Between a robot's elbow and its wrist fork lies this link, 1,500 a year, which rolls about its own axis, X, with cables running through it. At x = 100 mm it takes a reducer output 75 mm across (eight M4 threads on a 57 mm circle, 4 mm pin hole at radius 29) that turns it with up to 60 N m, while the reducer's 95 mm flange reaches x = 92 and the elbow's housing x = 86. The heads of the flange's eight M4 screws, on an 86 mm circle, stand out to x = 96, and a cable sleeve's 46 mm rim lies on the output's face. With the roll at zero, a 6 mm pin at z = −55 lies in two notches, one in the elbow's end and one in this link's. At x = 282 the fork is bolted on with four M6 at y = ±34, z = ±22 and located by two 5 mm pins at z = ±40, bending reaches 178 N m, and the −Z side carries an M12 socket at x = 250 with an M10 air union 20 mm to either side.

Strength doesn't set the wall here. In the round root, 110 mm across with 5 mm walls, 178 N m gives about 4 MPa. So I take 5 mm as a casting wall in A356, sand cast round a core that leaves both ends open.

A 10 mm flange stands at the reducer output. Its eight M4 screws go in from inside, 172 mm from the fork end, where a long key reaches them. At 3 kN each they hold 8 × 3,000 × 0.0285 × 0.15 = 103 N m, against 60.

The root starts at x = 88, 2 mm clear of the elbow, and a 99 mm recess in it, down to x = 97, clears the reducer's flange and, by 1 mm, its screw heads. The section grows from round to a broad rounded box, which gives the fork's screws and pins metal to sit in.

The pin hole at the output is blind, 4.8 mm deep, so the pin is shut in. A flat at z = −56 with thicker metal behind it takes the socket and unions. A cast bar with a finger holds the cable tie.

The model, in CadQuery:

```python
"""Forearm tube."""

import math
import cadquery as cq


def tan(angle):
    return math.tan(math.radians(angle))


def polar(r, angle):
    return r * math.cos(math.radians(angle)), r * math.sin(math.radians(angle))


FOREARM_LENGTH = 470
DRAFT = 1.5
LEAD_IN = 0.5
PIN_ROOM = 0.5  # between a link's pin and the floor of its hole in a reducer's output
GEAR_OUTPUT, GEAR_FLANGE = 75, 95  # diameters of the J4 reducer, size 20, hollow
J4_OUTPUT = 100
FOREARM = [(80, -55, 55, 55, 2), (130, -55, 55, 55, 2.1), (200, -53, 53, 57, 2.6), (282, -53, 53, 64, 3.8), (350, -53, 53, 70, 4.5),
           (410, -50, 50, 70, 4.5)]
TUBE_ROOT = 88
TUBE_END = 282
TIP_R = 45
FOREARM_WALL = 5
TUBE_FLANGE = 10
TUBE_DOWELS = [(0, -40), (0, 40)]
PORT_FACE, TOOL_SOCKET, TOOL_AIR = 56, (250, 0), [(0, -20), (0, 20)]  # the air unions are placed from the socket
ORIGIN_PIN = 6
ORIGIN_J4 = (0, -55)
TIE_BAR = 10
TIE_FINGER = 7
TUBE_BAR = (214, -9, 0)


def section(x, y0, y1, half, n):
    """A limb's outline across X. n: 2 an ellipse, 6 nearly square. Both halves lean in from the parting."""
    y, wide, lean, edges = (y0 + y1) / 2, (y1 - y0) / 2, half * tan(DRAFT), []
    turns = [k * math.pi / 400 for k in range(401)]
    rise = [math.sin(t) ** (2 / n) if 0 < k < 400 else 0 for k, t in enumerate(turns)]
    for high in (half, -half):
        fine = [cq.Vector(x, y + (wide - lean * r) * math.copysign(abs(math.cos(t)) ** (2 / n), math.cos(t)), high * r)
                for t, r in zip(turns, rise)]
        run = [0]
        for a, b in zip(fine, fine[1:]):
            run.append(run[-1] + (b - a).Length)
        points = [fine[0]]
        for k in range(1, 12):
            s = run[-1] * k / 12
            i = max(j for j, length in enumerate(run) if length <= s)
            points.append(fine[i] + (fine[i + 1] - fine[i]) * ((s - run[i]) / (run[i + 1] - run[i])))
        points.append(fine[-1])
        ways = [cq.Vector(0, -lean, way * high).normalized() * (run[-1] / 12) for way in (1, -1)]
        edges.append(cq.Edge.makeSpline(points, tangents=ways, parameters=list(range(13)), scale=False))
    return cq.Wire.assembleEdges(edges)


def even(rows, count):
    """Rows at even steps, on curves that pass through the given ones without overshooting."""
    steps = [math.hypot(b[0] - a[0], max(abs(v - u) for u, v in zip(a[1:4], b[1:4]))) for a, b in zip(rows, rows[1:])]
    rates = [[(v - u) / h for u, v in zip(a, b)] for a, b, h in zip(rows, rows[1:], steps)]
    slopes = [rates[0], *([2 * p * q / (p + q) if p * q > 0 else 0 for p, q in zip(a, b)] for a, b in zip(rates, rates[1:])), rates[-1]]
    out = []
    for i in range(count):
        s, k = i * sum(steps) / (count - 1), 0
        while k < len(steps) - 1 and s > steps[k]:
            s, k = s - steps[k], k + 1
        t, h = s / steps[k], steps[k]
        out.append([(1 + 2 * t) * (1 - t) ** 2 * a + t * (1 - t) ** 2 * h * p + t * t * (3 - 2 * t) * b + t * t * (t - 1) * h * q
                    for a, b, p, q in zip(rows[k], rows[k + 1], slopes[k], slopes[k + 1])])
    return out


def forearm(wall=0):
    """The forearm's skin, from which tube, fork and covers are cut; its tip is round about J5."""
    half, n, r = FOREARM[-1][3] - wall, FOREARM[-1][4], TIP_R - wall
    rows = [(x, y0 + wall, y1 - wall, h - wall, m) for x, y0, y1, h, m in FOREARM]
    for angle in (5, 20, 35, 50, 62, 72, 82):
        x, y = polar(r, 90 - angle)
        rows.append((FOREARM_LENGTH + x, -y, y, half * (1 - (x / r) ** n) ** (1 / n), n - 1.5 * (x / r) ** 2))
    return cq.Solid.makeLoft([section(*row) for row in even(rows, 44)])


def forearm_between(x0, x1, wall=0):
    room = cq.Workplane("XY").box(x1 - x0, 180, 180, centered=(False, True, True)).translate((x0, 0, 0))
    return cq.Workplane(obj=forearm(wall)).intersect(room)


def across(x):
    """The plane across the tube at x."""
    return cq.Workplane("YZ", origin=(x, 0, 0))


def tie_bar(spot):
    """A bar across a core, with a finger that the harness is tied to."""
    x, y, z = spot
    bar = cq.Workplane("XY", origin=(x - 12, y - 2.5, 0)).circle(TIE_BAR / 2).extrude(82, both=True)
    finger = (
        cq.Workplane("XY", origin=spot)
        .polyline([(-12, 0), (-12, TIE_FINGER / 2), (4, TIE_FINGER / 2), (6, 4.5), (9, 4.5), (10, 0)])
        .close()
        .revolve(360, (0, 0, 0), (1, 0, 0))
    )
    return bar.union(finger)


def tube_core():
    """The tube's hollow"""
    inside = J4_OUTPUT + TUBE_FLANGE
    bolt_face = across(inside - 5).circle(33).extrude(5)
    port_pad = (
        cq.Workplane("XY")
        .box(TUBE_END - TOOL_SOCKET[0] + 17, 100, 32, centered=(False, True, False))
        .translate((TOOL_SOCKET[0] - 17, 0, -80))
    )
    opening = across(TUBE_END - 20).circle(33).extrude(21)
    return (
        forearm_between(inside - 1, TUBE_END - 12, FOREARM_WALL)
        .cut(bolt_face)
        .cut(port_pad)
        .union(opening)
        .cut(tie_bar(TUBE_BAR))
    )


body = forearm_between(TUBE_ROOT, TUBE_END)
core = tube_core()
piece = body.cut(core)

# fork face: fork bolts and dowels
piece = piece.cut(across(TUBE_END + 1).rarray(68, 44, 2, 2).circle(6 / 2).extrude(-13.5))
piece = piece.cut(across(TUBE_END + 1).pushPoints(TUBE_DOWELS).circle(5 / 2).extrude(-7.2))

# root: relief, output pilot with its lead-in, cable bore
relief, pilot, face = GEAR_FLANGE / 2 + 2, GEAR_OUTPUT / 2, J4_OUTPUT - 3
seat = (
    cq.Workplane("XY")
    .polyline([
        (TUBE_ROOT - 1, 0), (TUBE_ROOT - 1, relief), (face, relief), (face, pilot + LEAD_IN), (face + LEAD_IN, pilot),
        (J4_OUTPUT, pilot), (J4_OUTPUT, 24), (J4_OUTPUT + TUBE_FLANGE + 4, 24), (J4_OUTPUT + TUBE_FLANGE + 4, 0),
    ])
    .close()
    .revolve(360, (0, 0, 0), (1, 0, 0))
)
piece = piece.cut(seat)

# output bolts and dowel
piece = piece.cut(across(J4_OUTPUT - 1).polarArray(57 / 2, 0, 360, 8).circle(4.5 / 2).extrude(TUBE_FLANGE + 5))
piece = piece.cut(across(J4_OUTPUT - 1).pushPoints([polar(29, 22.5)]).circle(4 / 2).extrude(1 + 4 + PIN_ROOM + 0.3))

# origin notch
notch = across(TUBE_ROOT - 1).center(0, ORIGIN_J4[1] - 5).slot2D(10 + ORIGIN_PIN, ORIGIN_PIN, 90).extrude(8)
piece = piece.cut(notch)

# port face, tool socket and air unions
port = cq.Workplane("XY", origin=(*TOOL_SOCKET, -PORT_FACE))
piece = piece.cut(port.slot2D(40 + 24, 24, 90).extrude(-10))
ports = cq.Workplane("XY", origin=(*TOOL_SOCKET, -PORT_FACE - 1))
piece = piece.cut(ports.circle(12 / 2).extrude(9.5))
piece = piece.cut(ports.pushPoints(TOOL_AIR).circle(10 / 2).extrude(9.5))

result = piece
```
